A robot joint has a greasy gear room and a dry motor room, with a housing web between them. This part closes the web's opening and carries the front end of the motor shaft. Datum: the web's motor-side face, z = 0, with z toward the motor.

- Web: bore Ø88, 9 mm deep; the gear's cam must run true to it
- Shaft seal 32 × 42 × 4 at z = −4 to 0; a shaft collar turns up to z = −5
- Ball bearing 30 × 42 × 7 at z = 1 to 8; it locates the shaft both ways with 0.02 mm play, against about 300 N of thrust
- Motor carrier behind: bore Ø115, outside Ø139, its face at z = 3, six M4 screws on Ø130, first at 30°
- Winding ends, Ø82 to Ø110, reach forward to z = 4 and need 1 mm all round
- Rotor: rim bore Ø66 from z = 9, hub from z = 12
- 1,000 a year

Everything here is round and centred on one axis, so I turn it from a 6061 slug and drill six Ø4.5 holes. The loads are small enough for aluminium.

A Ø87.99 spigot fits the web with 0.01 mm play, which keeps the cam true. The flange is 3 mm thick. A Ø114.95 step, 1.5 mm high, centres the motor carrier. The winding ends would run 0.5 mm into that step, so a groove from Ø80 to Ø112 takes the face back to z = 3 and restores the 1 mm.

The bearing sits in a Ø48 nose that reaches to z = 11.5, inside the rotor's rim and 0.5 mm short of its hub. A Ø39 lip stops the bearing in front and also backs the seal. Behind it a groove takes a 1.5 mm circlip, with 0.02 mm to spare, so thrust is held both ways. The bearing's seat is 0.012 mm under size for grip.

The part in FreeCAD (millimetres):

```python
"""Large front flange."""

import math

import FreeCAD as App
import Part
from FreeCAD import Vector

CLEAR = 4.5  # ISO 273 medium
LEAD, EDGE = 0.5, 0.3  # lead-in chamfer, broken edge
SLIP = 0.05
SNUG = 0.01
BEARING_GRIP = 0.012
CIRCLIP_PLAY = 0.02  # the front bearing's circlips are picked by thickness, so that the motor shaft keeps the encoder's air gap
FLANGE_T = 3
FLANGE_PILOT = 1.5
NOSE_WALL = 3
AIR_GAP, COIL_GAP, COIL_INSET = 0.5, 1, 2.5  # round the rotor, round the end turns, and from these to the stator's outside

web_bore, web_width = 88, 9
collar_width = 4  # of the motor shaft
seal_d, seal_width = 42, 4
front_bearing_d, front_bearing_width = 42, 7
bore_circlip_d, bore_circlip_width = 43.2, 1.5  # type SB; takes the cam's thrust while a load is lowered
stator_bore, stator_d = 80, 115
end_turn = 5
coil_sink = FLANGE_PILOT  # depth of the front flange's groove for the end turns
rotor_lap = 3  # the rotor's rim stands so far before its hub, round the front bearing
motor_d = 139
motor_bolts_count, motor_bolts_circle, motor_bolts_first = 6, 130, 30  # number, pitch circle, angle

# Stations along the axis, from the flange's front face
z_web = -web_width
z_seal = z_web + collar_width + 1
z_front_bearing = z_seal + seal_width + 1
z_circlip = z_front_bearing + front_bearing_width
z_stack = FLANGE_T + FLANGE_PILOT - coil_sink + COIL_GAP + end_turn
z_rotor_hub = z_stack + rotor_lap
z_nose = z_rotor_hub - AIR_GAP


def polar(r, angle, z):
    return Vector(r * math.cos(math.radians(angle)), r * math.sin(math.radians(angle)), z)


def corners(section):
    """(radius, z) of a half section given as (diameter, z) or (diameter, z, chamfer)."""
    points, out = [(row[0] / 2, row[1]) for row in section], []
    for k, (row, here) in enumerate(zip(section, points)):
        if len(row) == 2:
            out.append(here)
            continue
        for other in (points[k - 1], points[(k + 1) % len(points)]):
            share = row[2] / math.dist(here, other)
            out.append(tuple(a + (b - a) * share for a, b in zip(here, other)))
    return out


def half_section(section):
    """The face that is revolved about z."""
    points = [Vector(r, 0, z) for r, z in corners(section)]
    return Part.Face(Part.makePolygon(points + points[:1]))


def front_flange_section():
    """The front bearing lies between a lip and a circlip, and locates the shaft both ways."""
    lip, nose, back = min(seal_d, front_bearing_d) - 3, front_bearing_d + 2 * NOSE_WALL, FLANGE_T + FLANGE_PILOT
    seat, land = front_bearing_d - BEARING_GRIP, z_circlip + bore_circlip_width + CIRCLIP_PLAY
    return [(seal_d, z_seal, LEAD), (web_bore - SNUG, z_seal, LEAD), (web_bore - SNUG, 0), (motor_d, 0, EDGE), (motor_d, FLANGE_T, EDGE),
            (stator_d - SLIP, FLANGE_T), (stator_d - SLIP, back, EDGE), (nose, back), (nose, z_nose, EDGE), (seat, z_nose, LEAD),
            (seat, land), (bore_circlip_d, land), (bore_circlip_d, z_circlip), (seat, z_circlip),
            (seat, z_front_bearing), (lip, z_front_bearing), (lip, z_seal + seal_width), (seal_d, z_seal + seal_width)]


def end_turn_groove():
    """In the front flange's back, inside the carrier's pilot."""
    base = Vector(0, 0, FLANGE_T + FLANGE_PILOT - coil_sink)
    outside = Part.makeCylinder(stator_d / 2 - (COIL_INSET - COIL_GAP), coil_sink, base)
    return outside.cut(Part.makeCylinder(stator_bore / 2, coil_sink, base))


def make_front_flange():
    part = half_section(front_flange_section()).revolve(Vector(0, 0, 0), Vector(0, 0, 1), 360)
    part = part.cut(end_turn_groove())
    for k in range(motor_bolts_count):
        spot = polar(motor_bolts_circle / 2, motor_bolts_first + k * 360 / motor_bolts_count, 0)
        part = part.cut(Part.makeCylinder(CLEAR / 2, FLANGE_T, spot))
    return part


result = make_front_flange()
Part.show(result)
```
